In a distribution board with breakers down both sides, this conductor links one outer phase bar to a breaker on each side, at up to 25 A each. From the centre of the run, the three phase bars are 20 mm wide at 35 mm centres; ten pieces connect to the left one and ten to the right one, by an M4 screw with a 9 mm washer, and pass the other two bars 8 mm above their faces, over a 1 mm insulating sheet. The housing's sides are 65 mm from the centre, with notches 5.4 mm wide at the bottom, and outside them each breaker terminal takes a flat pin of 5 x 1.5 mm, 13.5 mm long; the pieces lie side by side at 18 mm pitch on different phases, with 5.5 mm of air needed between them, and 60,000 are used a year. The housing's plastic screw bosses, up to 8.4 mm across, stand 56 mm to each side of the centre, midway between two pieces at every sixth pitch.

Both breaker pins and the link between them are one strip of 1.5 mm ETP copper, the thickness that the terminals ask for. At 60,000 a year a progressive die pays, and the pieces are tinned afterwards.

The strip dips 8 mm to reach its own phase bar and stays high over the other two. The dip is 35 mm off centre, so the same piece turned half round serves the opposite outer phase.

The body is 12 mm wide, which leaves 18 - 12 = 6 mm between neighbours, just over the 5.5 mm needed. It narrows to 5 mm between 52 and 55 mm from the centre, so that it passes the screw bosses, by 0.8 mm, and fits the notch and the terminal. The pin is the narrowest copper: 25 / 7.5 = 3.3 A/mm².

The bottom of the dip is 14 mm long, and about 11.5 mm stays flat on top between the bends, enough for the 9 mm washer. Its 4.5 mm hole gives the M4 screw a little play.

The part in build123d (millimetres):

```python
"""Outer branch bar."""

from build123d import *

T, R = 1.5, 1.5  # sheet, inside bend radius
BUS_W = 130
PHASE_PITCH = 35
PHASES = (-PHASE_PITCH, 0, PHASE_PITCH)
BRANCH_W, BRANCH_T, DIP, DIP_FLAT = 12, 1.5, 8, 14
TOOTH_W = 5
TOOTH_L = 13.5
BOSS_X = 56


def folded(path, t=T, r=R):
    """Section of a bent sheet: the path is one face, and the metal lies to its left."""
    points = [Vector(p) for p in path]
    normals = [(b - a).normalized().rotate(Axis.Z, 90) for a, b in zip(points, points[1:])]
    pairs = list(zip(normals[:1] + normals, normals + normals[-1:]))
    others = [p + (a + b) * (t / (1 + a.dot(b))) for p, (a, b) in zip(points, pairs)]
    with BuildSketch() as section:
        Polygon(*points, *others[::-1], align=None)
        for p, q, (a, b) in list(zip(points, others, pairs))[1:-1]:
            inner, outer = (q, p) if a.cross(b).Z > 0 else (p, q)
            fillet(section.vertices().sort_by_distance(inner)[0], r)
            fillet(section.vertices().sort_by_distance(outer)[0], r + t)
    return section.sketch


def circles(*patterns):
    """A sketch of holes; each pattern is a diameter and its places."""
    with BuildSketch() as holes:
        for d, places in patterns:
            with Locations(*places):
                Circle(d / 2)
    return holes.sketch


x = PHASES[0]

tip, flat, shoulder = BUS_W / 2 + TOOTH_L, DIP_FLAT / 2, BOSS_X - 4
path = [(-tip, 0), (x - flat - DIP, 0), (x - flat, -DIP), (x + flat, -DIP), (x + flat + DIP, 0), (tip, 0)]
edge = [(tip, TOOTH_W / 2), (shoulder + 3, TOOTH_W / 2), (shoulder, BRANCH_W / 2)]
edge += [(-u, v) for u, v in edge[::-1]]
with BuildPart() as bar:
    extrude(Plane.XZ * folded(path, BRANCH_T, BRANCH_T), BRANCH_W, both=True)
    with BuildSketch():
        Polygon(*edge, *[(-u, -v) for u, v in edge], align=None)
        add(circles((4.5, [(x, 0)])), mode=Mode.SUBTRACT)
    extrude(amount=2 * DIP, both=True, mode=Mode.INTERSECT)

result = bar.part
```
